- Holds the bearings of a cleaning robot's steered drive wheel.
- Datum: top face of a 10 mm steel plate, heights upward, all about the steering axis.
- The plate has a 76.2 mm hole and four M8 threads on a 102 mm circle.
- Two 32007 tapered bearings, cups 62 mm across: the lower cup lies from +2 to +16, the upper from +34 to +48, thick ends facing each other.
- Shaft seals 62 x 7 mm start at −9.5 and +52.5.
- A servo 64 mm across stands on the plate, 100 mm from the axis.
- Load: 1,200 N of braking at the floor, 310 mm below the datum, in any direction as the wheel steers. The wheel also pushes up with its share of the robot's weight, which is 4,800 N in all with both tanks full.
- Splash from below. 300 a year.

Braking puts 372 N m on this piece, and the bearings' load centres are only about 48 mm apart, so the lower cup sees roughly 9 kN. Both cups must sit in one true bore. I turn the hub from C45 bar, 70 mm tall, with a body 76 mm across.

The bore is 61.98 mm for a press fit. An 18 mm land of 55 mm bore stays in the middle, and both cups butt against it. The same bore runs on past the cups to take the seals.

Below the flange a 10 mm spigot centres the hub in the plate, so the screws need not locate it. The flange is 122 mm across and 10 mm thick, which leaves 7 mm to the servo. Four 9 mm holes take M8 screws. Tipping over the flange's edge loads the worst screw with about 2.1 kN. The wheel also pushes the hub up off the plate: even with the robot's whole 4.8 kN on it, that screw sees about 3.7 kN, well inside an M8's preload. The surface is blackened, which alone holds off little rust, and splash reaches the lower rim and the gap round the spigot. So I have both coated with anti-rust wax at assembly: the spigot just before it goes into the plate, and the rim once the hub is screwed down, before the wheel goes in from below. The wax is kept off the seal's lip and the flange's seat, and is renewed whenever the wheel is taken out.

CAD program (CadQuery, mm):

```python
"""Steering hub. Heights are from the floor: the plate's top face, the brief's datum, is z = 310 (RAIL_Z)."""

import cadquery as cq

RAIL_Z = 310
CLEARANCE = {3: 3.4, 4: 4.5, 5: 5.5, 6: 6.6, 8: 9, 10: 11}
PLATE_Z = RAIL_Z - 10
HUB_PCD = 102
KING_CUP_D = 62
KING_W = 18
KING_Z, KING_SLEEVE = (PLATE_Z + 8, PLATE_Z + 62), 8  # backs of the two cones; the upper seal's sleeve
HUB_D = 76
HUB_FLANGE_D = 122

HUB_TOP = KING_Z[1] + KING_SLEEVE
CUP_R = KING_CUP_D / 2 - 0.01
CUP_STOP_R = KING_CUP_D / 2 - 3.5

flange = (
    cq.Workplane("XY", origin=(0, 0, RAIL_Z))
    .circle(HUB_FLANGE_D / 2)
    .extrude(10)
    .faces("<Z or >Z")
    .edges()
    .chamfer(1)
)

# blackened; its spigot and lower rim are waxed at assembly
hub = (
    cq.Workplane("XY", origin=(0, 0, PLATE_Z))
    .circle(HUB_D / 2)
    .extrude(HUB_TOP - PLATE_Z)
    .faces("<Z or >Z")
    .edges()
    .chamfer(1)
    .union(flange)
)

# bearing cups from both ends, with the stop between them
hub = (
    hub.faces(">Z")
    .workplane()
    .hole(2 * CUP_STOP_R)
    .faces(">Z")
    .workplane()
    .hole(2 * CUP_R, HUB_TOP - (KING_Z[1] - KING_W))
    .faces("<Z")
    .workplane()
    .hole(2 * CUP_R, KING_Z[0] + KING_W - PLATE_Z)
    .faces("<Z or >Z")
    .edges(cq.selectors.RadiusNthSelector(0))
    .chamfer(0.5)
)

hub = (
    hub.copyWorkplane(cq.Workplane("XY", origin=(0, 0, RAIL_Z + 10)))
    .polarArray(HUB_PCD / 2, 45, 360, 4)
    .hole(CLEARANCE[8], 10)
)

result = hub
```
